This part holds a small vehicle's rack steering together, so that it can be built on the bench. Positions (across, up) are in mm from the pinion's axis.

- Behind: a gearmotor with a 28 mm pilot and four M4 threads at (±16, ±16).
- In front: a linear rail, 140 long, with M4 screws at (−60, 0 and 60, −34); a pinion housing with M6 screws at (±31, −4) and (±31, 21).
- The rail is 15 high. The rail's carriage is 56.8 long, spans −51 to −17 in height, starts 4.5 in front of this part and moves 36 each way. It must be stopped 1 mm beyond that.
- Support: a welded lug behind, with holes for M6 at (±38, −51) and (±38, −70). Screws enter from its rear.
- A frame tube lies at −82, and covers stand at ±82.
- The tie rods push sideways with up to 1,330 N, 48 in front of this part.

300 a year, used in dry conditions.

Every neighbour bolts to one of two parallel faces, so a flat plate of 6 mm S235 keeps rail and pinion in line. It is laser-cut, tapped and zinc plated.

The rail, housing and lug screws thread into the plate itself, so no nuts are needed behind the motor. The motor's four holes are clear, and a 28.2 mm hole centres its pilot.

Two 8 mm holes are reamed at ±69.4 mm for pressed stop pins: 28.4 half carriage + 36 travel + 1 + 4 pin radius. At a height of −47 the pins meet the carriage near its lower edge and clear the rail by 1.5 mm.

The side push acts 54 mm from the lug, which gives 1,330 × 54 = 72 N m on screws 76 mm apart, or about 470 N a screw, which M6 carries easily.

The outline is 158 mm wide at the rail, which leaves 3 mm to each cover. It narrows toward the top, where only the housing needs it, and ends 0.5 mm above the frame tube.

The model, in CadQuery:

```python
"""Steering plate. Carries rail, stops, gearmotor and hood; its origin is the pinion's axis in its front face."""

import cadquery as cq

BOTH = (-1, 1)
CLEAR = {3: 3.4, 4: 4.5, 5: 5.5, 6: 6.6, 8: 9, 10: 11}
TYRE_R = 150
AXLE_Z = TYRE_R
TUBE = 25
SILL_Z = 137.5
KEEL_Z = SILL_Z - TUBE
STEER_ARM_T = 10
PLATE_T = 6
RAIL_Z = 173
CARRIAGE = (56.8, 34)
RACK_H = 50
RACK_T = 10
RACK_TRAVEL = 36
RACK_Z = AXLE_Z + STEER_ARM_T / 2 - RACK_T
PINION_MODULE, PINION_TEETH = 1.5, 18
PINION_R = PINION_MODULE * PINION_TEETH / 2
PITCH_Z = RACK_Z + RACK_H - PINION_MODULE
PINION_Z = PITCH_Z + PINION_R
RAIL_SCREWS_Y = (-60, 0, 60)
GEARMOTOR_SCREWS = [(y, z) for y in (-16, 16) for z in (-16, 16)]
STEER_SCREWS = [(y, z) for y in (-38, 38) for z in (137, 156)]
STOP_PIN = (8, 20)
STOP_PINS = [(s * (CARRIAGE[0] / 2 + RACK_TRAVEL + 1 + STOP_PIN[0] / 2), RAIL_Z - 13 - PINION_Z) for s in BOTH]  # the carriage meets them 1 beyond the controller's range
HOOD_SCREWS = [(x, y) for x in (-31, 31) for y in (-4, 21)]


def symmetric(half):
    """The corners of a right half, and their mirror images."""
    return [*half, *((-x, y) for x, y in reversed(half))]


low = KEEL_Z + TUBE / 2 + 0.5 - PINION_Z
plate = (
    cq.Workplane("XY")
    .polyline(symmetric([(50, low), (79, RAIL_Z - PINION_Z - 25), (79, RAIL_Z - PINION_Z + 14), (42, 34)]))
    .close()
    .extrude(-PLATE_T)
    .edges("|Z").edges("not <Y").fillet(8)
    .edges("|Z").edges("<Y").fillet(4)
    .pushPoints([(0, 0)]).hole(28.2)
    .pushPoints(GEARMOTOR_SCREWS).hole(CLEAR[4])
    .pushPoints([(y, RAIL_Z - PINION_Z) for y in RAIL_SCREWS_Y]).hole(4)
    .pushPoints([(y, z - PINION_Z) for y, z in STEER_SCREWS] + HOOD_SCREWS).hole(6)
    .pushPoints(STOP_PINS).hole(STOP_PIN[0])
)

result = plate
```
